The floor of an underwater robot's frame carries what looks down, about 8 kg. From its centre, as (forward, port) in mm, it spans 456 between bulkheads, whose M5 screws enter its ends at −55 and 100 across, and lies under 10 mm side plates, whose tongues pass it, inner faces at ±128, with M5 at (±55, ±133) and 3 mm pins at (38, ±133). It holds a log at (0, 0), four M5 on 80; a counter, M5 at (90, 70) and (90, −30); a laser head at (−152, 0), four M4 on 44, pins at (−173, −9) and (−131, −9); a probe at (−82, 45), four M4 on 36; a camera seat, M4 at (185, −66 ± 26), pins 10.5 ahead; posts, M5 at (±150, ±105); trim stacks at (141, 35), (0, ±87), (−160, ±68), screws 70 apart; an anode. Plugs are 16 across; three decks a year.

I cut it from 10 mm 6061 by laser, then drill, tap and anodise it. The anode's seat, 15 mm across on the upper face, is masked, so that the zinc lies on bare metal. The ends settle the thickness: an M5 thread in a 10 mm edge keeps 2.5 mm of metal on either side.

Only a waist, 160 mm long, reaches out to 275 mm and lies under the side plates. Ahead of it the deck is 250 mm wide and passes between their tongues with 3 mm to spare a side. Aft it is 224 mm wide, which leaves a 16 mm gap a side for cables.

Units that hang below are screwed on from above through plain holes. The trim screws come from below and the anode's from above, with nothing behind the deck to hold them, so their M5 holes are tapped, and the screws engage at least 8 mm.

The log, laser head, probe and camera each have a 24 mm hole for the plug, and the counter's plug has a slot of its own. Thirteen windows and notches between the hole patterns let air out and save weight.

The model, in CadQuery:

```python
"""Deck."""

import math
import cadquery as cq

SEAM = 0.5
SIDE_Y = 138
END_X = 238
POCKET_R = 10  # corners of the windows
TOP_SCREW = (150, 105)
PLATE_T = 10
FRAME_X = END_X - PLATE_T
EDGE_Y = SIDE_Y - PLATE_T / 2
DECK_END_Y = (-55, 100)
DECK_SCREW_X = 55
DECK_WAIST, DECK_FORE_Y, DECK_AFT_Y = 80, 125, 112
PIN_D = 3
DECK_PIN_X = 38
HEAVE_WAY = 28
DECK_ANODE = (70, -20)
PAYLOAD_X, PAYLOAD_Y, PAYLOAD_WAY, NAV_CIRCLE = 90, (-70, 30), (18, 64, 100), 80  # way for the plug: half width, y from and to
TRIM_SCREW_X = 35
TRIM_STATIONS = ((141, 35, 90), (0, 87, 0), (0, -87, 0), (-160, 68, 0), (-160, -68, 0))  # x, y, turn; under the bottom deck
DECK_WINDOWS = (
    (166, 260, -28, 84), (120, 154, 12, 58), (-260, -208, -40, 84), (-260, -172, -140, -84),
    (-182, -138, 42, 92), (-182, -138, -72, -42), (-22, 22, 52, 94), (-22, 22, -94, -52),
    (-112, -54, -98, 8), (50, 78, 0, 104), (118, 142, -92, -14),
)
PLUG_HOLE = 24
HEAD_CIRCLE = 44
SEAT_SCREW = 26
SEAT_PIN = 10.5
HEAD_PIN = (21, 9)
DECK_SEAT = (12, 10)
DECK_CAMERA, DECK_LASER = (185, -66), (-152, 0)  # x, y
SONAR_CIRCLE = 36
WATER_PROBE = (-82, 45)
PITCH = {5: 0.8}
CLEAR = {4: 4.5, 5: 5.5}
DRILL_POINT = 118
SIGNS = (1, -1)
FAR = 400  # beyond the plate's edge


def polar(r, degrees):
    return r * math.cos(math.radians(degrees)), r * math.sin(math.radians(degrees))


def ring_of(r, count, first=0, about=(0, 0)):
    """Evenly spaced points on a circle."""
    return [(about[0] + x, about[1] + y) for x, y in (polar(r, first + 360 * k / count) for k in range(count))]


def corners(x, y):
    """The four points of a rectangular pattern."""
    return [(a * x, b * y) for a in SIGNS for b in SIGNS]


def patch(x0, x1, y0, y1, r=POCKET_R):
    """A block between these edges, as thick as the plate, with round corners."""
    block = (
        cq.Workplane("XY")
        .center((x0 + x1) / 2, (y0 + y1) / 2)
        .rect(abs(x1 - x0), abs(y1 - y0))
        .extrude(PLATE_T)
    )
    return block.edges("|Z").fillet(r) if r else block


def tapped(size, depth):
    """The tool for a blind tapped hole along +x; it is drilled three pitches deeper."""
    core = round(size - PITCH[size] + 0.01, 1) / 2
    bottom = depth + 3 * PITCH[size]
    point = core / math.tan(math.radians(DRILL_POINT / 2))
    return (
        cq.Workplane("XY")
        .polyline([(0, 0), (0, size / 2), (depth, size / 2), (depth, core), (bottom, core), (bottom + point, 0)])
        .close()
        .revolve(360, (0, 0, 0), (1, 0, 0))
    )


def plug_shift(size):
    """How far aft of its seat a tilted head's plug passes the plate."""
    return round((size[0] + PLATE_T / 2) * math.tan(math.radians(size[1])))


# The waist lies against the side plates' edges; fore and aft the deck passes between their tongues.
plate = (
    patch(-DECK_WAIST, DECK_WAIST, SEAM - SIDE_Y, SIDE_Y - SEAM, 0)
    .union(patch(0, FRAME_X, -DECK_FORE_Y, DECK_FORE_Y, 0))
    .union(patch(-FRAME_X, 0, -DECK_AFT_Y, DECK_AFT_Y, 0))
)

for s in SIGNS:
    plate = plate.cut(patch(-HEAVE_WAY, HEAVE_WAY, s * 105, s * FAR, 6))

half, near, far = PAYLOAD_WAY
plate = plate.cut(patch(PAYLOAD_X - half, PAYLOAD_X + half, -near, -far))

for edges in DECK_WINDOWS:
    plate = plate.cut(patch(*edges))

plugs = [(DECK_CAMERA[0] - plug_shift(DECK_SEAT), DECK_CAMERA[1]), DECK_LASER, WATER_PROBE, (0, 0)]
trim_screws = [at for x, y, turn in TRIM_STATIONS for at in ring_of(TRIM_SCREW_X, 2, turn, (x, y))]
nav_screws = ring_of(NAV_CIRCLE / 2, 4, 45)
payload_screws = [(PAYLOAD_X, -y) for y in PAYLOAD_Y]
seat_screws = ring_of(SEAT_SCREW, 2, 90, DECK_CAMERA)
head_screws = ring_of(HEAD_CIRCLE / 2, 4, 45, DECK_LASER)
sonar_screws = ring_of(SONAR_CIRCLE / 2, 4, 45, WATER_PROBE)
seat_pins = [(DECK_CAMERA[0] + SEAT_PIN, DECK_CAMERA[1] + s * SEAT_SCREW) for s in SIGNS]
# They lie to one side, so that a head goes on one way only.
head_pins = [(DECK_LASER[0] + s * HEAD_PIN[0], DECK_LASER[1] - HEAD_PIN[1]) for s in SIGNS]
deck_pins = [(DECK_PIN_X, s * EDGE_Y) for s in SIGNS]

plate = (
    plate.faces(">Z").workplane(origin=(0, 0, PLATE_T))
    .pushPoints(plugs).hole(PLUG_HOLE)
    .pushPoints([*trim_screws, DECK_ANODE]).hole(5)  # tapped M5
    .pushPoints(corners(DECK_SCREW_X, EDGE_Y) + corners(*TOP_SCREW) + nav_screws + payload_screws).hole(CLEAR[5])
    .pushPoints(seat_screws + head_screws + sonar_screws).hole(CLEAR[4])
    .pushPoints(seat_pins + head_pins + deck_pins).hole(PIN_D)
)

end_hole = tapped(5, 12)
for y in DECK_END_Y:
    plate = plate.cut(end_hole.translate((-FRAME_X, y, PLATE_T / 2)))
    plate = plate.cut(end_hole.rotate((0, 0, 0), (0, 0, 1), 180).translate((FRAME_X, y, PLATE_T / 2)))

result = plate
```
